Top closure for a control cabinet that stands inside a machining cell. Oil mist must stay out, and a fan must blow the warm air out.

Datum: the front right corner of the cabinet's top, directly behind its front plate, for someone who stands before the cabinet; x goes back, y to the left.

- The cabinet measures 515 mm in x and 1,058 mm in y. Its rear corners have a 4 mm outside radius. It is open at the top. Its side and rear walls are 2 mm thick. Its front is a separate flat plate, 2 mm thick with square corners, which stands before these 515 mm and reaches up to the closure's upper face.
- Fan below and filter frame above, both centred at (265, 838). The fan's bore is 114 mm. Four M4 screws on a 105 mm square pass through the filter into the fan, which weighs 300 g.
- A round rubber cable entry at (160, 218) needs a 60 mm hole in 2 mm sheet.
- A light screen stands on top, held by M4 screws at x = 30 and y = 88, 528 and 968. The underside cannot be reached then.

120 a year.

The cable entry's groove wants 2 mm sheet, and nothing here weighs enough to ask for more. A flat DC01 sheet of 515 × 1,058 mm, laser cut in one go, does the job. It lies on the cabinet's side and rear walls and is welded to them, so it needs no flanges. Its front edge meets the front plate and has to be welded to it, to keep the mist out. Its rear corners are rounded 4 mm, like the cabinet's. Its two front corners are square, since the same rounding there would leave a gap of about 0.5 × 2 mm into the cabinet at each.

A plain 114 mm hole would leave the fan's blades open to fingers when the filter is off. I cut fifteen slots instead, 4 mm wide with 3 mm bars between them, inside a circle of about 114 mm. They leave roughly 5,500 mm² open, a little over half of the fan's bore. The bars cost some air flow, and the cabinet's temperature has to be tested.

Nine slots of 7 mm with 5 mm bars would leave some 200 mm² more open, but they are too wide for fingers. ISO 13857 asks for 20 mm between a slot of 6 to 8 mm and the danger, and the blades turn only a few millimetres under the sheet. For a slot of up to 4 mm it asks for only 2 mm.

The four fan screws get 4.5 mm clearance holes. The screen's three holes are 5.4 mm, for M4 clinch nuts pressed in from below, since nobody can hold a nut there later.

The model, in build123d:

```python
"""Cabinet roof. The origin is the cell's: the brief's datum corner lies at x = 185 and y = 2312, and the sheet between z = 1998 and 2000."""

import math
from collections import namedtuple
from build123d import *

ADD, CUT = Mode.ADD, Mode.SUBTRACT
X, Y, Z = Vector(1, 0, 0), Vector(0, 1, 0), Vector(0, 0, 1)
CLEAR = {3: 3.4, 4: 4.5, 5: 5.5, 6: 6.6, 8: 9, 10: 11, 12: 13.5, 16: 17.5, 20: 22}  # ISO 273, medium
CLINCH_NUT = {4: (5.4, 7.9, 2), 5: (6.4, 8.7, 2), 6: (8.7, 11, 4)}


def grid(across, along):
    return [(u, v) for u in across for v in along]


def rect(u0, u1, v0, v1, r=0):
    return [(u0, v0, r), (u1, v0, r), (u1, v1, r), (u0, v1, r)]


def on_y(y, way=-1):
    """The plane across Y at y, with u = x and v = z."""
    return Side(Plane((0, y, 0), X, -Y), -way)


def on_z(z, way=1):
    """The plane across Z at z, with u = x and v = y."""
    return Side(Plane((0, 0, z), X, Z), way)


class Side(namedtuple("Side", "plane way")):
    """A face of a piece: a plane to draw on, and the side of it that lies in the open."""

    @property
    def out(self):
        return self.plane.z_dir * self.way

    def point(self, u=0, v=0, lift=0):
        return self.plane.from_local_coords((u, v, lift * self.way))

    def at(self, u=0, v=0, lift=0):
        return Plane(self.point(u, v, lift), self.plane.x_dir, self.out)

    def place(self, u=0, v=0, lift=0):
        return self.at(u, v, lift).location

    def moved(self, lift):
        return Side(Plane(self.point(lift=lift), self.plane.x_dir, self.plane.z_dir), self.way)


def corners(points, closed=True):
    """A polygon (u, v) or (u, v, radius) as a list of (start, middle, end) for each corner; a sharp one has the three alike."""
    out = []
    for k, point in enumerate(points):
        here, r = Vector(*point[:2]), point[2] if len(point) > 2 else 0
        if not r or not closed and k in (0, len(points) - 1):
            out.append((here, here, here))
            continue
        back, on = ((Vector(*points[j % len(points)][:2]) - here).normalized() for j in (k - 1, k + 1))
        half = math.radians(back.get_angle(on)) / 2
        out.append((here + back * (r / math.tan(half)), here + (back + on).normalized() * (r / math.sin(half) - r), here + on * (r / math.tan(half))))
    return out


def outline(points):
    """A face inside a polygon whose corners may be rounded."""
    turns, edges = corners(points), []
    for (a, m, b), (c, _, _) in zip(turns, turns[1:] + turns[:1]):
        if (a - b).length > 1e-6:
            edges.append(Edge.make_three_point_arc(a, m, b))
        if (b - c).length > 1e-6:
            edges.append(Edge.make_line(b, c))
    return Face(Wire(edges))


def disc(d, at=(0, 0)):
    return Face(Wire([Edge.make_circle(d / 2, Plane((*at, 0)))]))


def drawn(shape):
    return outline(shape) if isinstance(shape, list) else shape


def prism(side, shape, length, mode=ADD):
    """Extrudes a sketch from a side: outward if length is positive."""
    extrude(side.plane * drawn(shape), abs(length), dir=side.out * math.copysign(1, length), mode=mode)


def pegs(side, points, d, length, mode=ADD, taper=0):
    """Round bosses or holes on a side, from it outward if length is positive."""
    top = d / 2 - abs(length) * math.tan(math.radians(taper))
    places = [Plane(side.point(*p), z_dir=side.out * math.copysign(1, length)) for p in points]
    add([Solid.make_cone(d / 2, top, abs(length), p) if taper else Solid.make_cylinder(d / 2, abs(length), p) for p in places], mode=mode)


Row = namedtuple("Row", "side points size grip hole", defaults=(0,))  # screws whose heads bear on a side, through grip of metal before the thread


def clear(*rows):
    for row in rows:
        pegs(row.side, row.points, row.hole or CLEAR[row.size], -row.grip, CUT)


def beyond(row, t):
    """The same screws where they pass through the next sheet, on their way to a nut."""
    return Row(row.side.moved(-row.grip), row.points, row.size, t)


def nut_hole(size):
    return CLINCH_NUT[size][0] if size in CLINCH_NUT else CLEAR[size]


def for_nuts(row, t):
    """The holes in the sheet that carries the nuts."""
    return beyond(row, t)._replace(hole=nut_hole(row.size))


def placed(row, place):
    return row._replace(side=Side(Plane(place * row.side.plane.location), row.side.way))


def shrunk(bounds, by, r=0):
    return rect(bounds[0] + by, bounds[1] - by, bounds[2] + by, bounds[3] - by, r)


CABINET_X, CABINET_Y, CABINET_TOP = (185, 700), (2312, 3370), 2000
FAN_AT, FAN_SCREWS = (450, 3150), grid((-52.5, 52.5), (-52.5, 52.5))
VENT_AT = (330, 490)
FILTERS = [on_z(CABINET_TOP).place(*FAN_AT), on_y(CABINET_Y[1], 1).place(*VENT_AT)]
FILTER_SCREWS = Row(on_z(3), FAN_SCREWS, 4, 3)
VENT_SLOTS = [rect(-w, w, v - 2, v + 2, 1.9) for v in range(-49, 50, 7) for w in [round(math.sqrt(56**2 - v**2))]]  # no wider than 4, to keep fingers off the fan's blades
LINER_SCREWS = Row(on_z(CABINET_TOP + 2), grid((CABINET_X[0] + 30,), (2400, 2840, 3280)), 4, 2)
Entry = namedtuple("Entry", "place wide high r rows cables")  # a rubber membrane with a hole for each cable; its z looks out of the cabinet
ROOF_WAY = (345, 2530)
ENTRIES = {"Cabinet grommet": Entry(on_y(CABINET_Y[0] + 2).place(540, 325), 200, 70, 20, 2, {"blow valve": 6, "drawer": 5, "earth": 5, "service door": 5, "in motor": 9, "in eye": 4, "out motor": 9, "out eye": 4, "signals": 10, "tool": 16, "motors": 22, "end eye": 4}),
           "Mains grommet": Entry(on_y(CABINET_Y[1] - 2, 1).place(350, 1850), 130, 60, 20, 2, {"pressure": 4, "station": 6, "machine stop": 7, "curtain": 6, "mains": 14, "machine": 10, "mains earth": 5, "panel earth": 5, "out curtain": 5}),
           "Roof grommet": Entry(on_z(CABINET_TOP - 2).place(*ROOF_WAY), 60, 60, 30, 2, {"camera": 6, "beacon": 5, "lamps 1": 5, "lamps 2": 5}),
           "Front grommet": Entry(Location(Plane((CABINET_X[0], CABINET_Y[0] + 30, 1320), Z, -X)), 160, 36, 12, 1, {"release": 6, "buttons": 6, "pendant": 8, "pendant stop": 5, "screen": 7, "door": 7, "guard lock": 5})}


def entry_shape(e, by=0):
    return disc(e.wide + 2 * by) if e.wide == 2 * e.r else shrunk((-e.wide / 2, e.wide / 2, -e.high / 2, e.high / 2), -by, e.r + by)


def cut_entries(*names):
    for e in map(ENTRIES.get, names):
        prism(Side(Plane(e.place), 1), entry_shape(e), 2, CUT)


def cut_vent(place):
    for slot in VENT_SLOTS:
        prism(Side(Plane(place), 1), slot, -2, CUT)


(front, back), (near, far) = CABINET_X, CABINET_Y
with BuildPart() as part:
    prism(on_z(CABINET_TOP), [(front, near), (back, near, 4), (back, far, 4), (front, far)], -2)  # square where it meets the front plate
    cut_entries("Roof grommet")
    cut_vent(FILTERS[0])
    clear(beyond(placed(FILTER_SCREWS, FILTERS[0]), 2), for_nuts(LINER_SCREWS, 2))

result = part.part
```
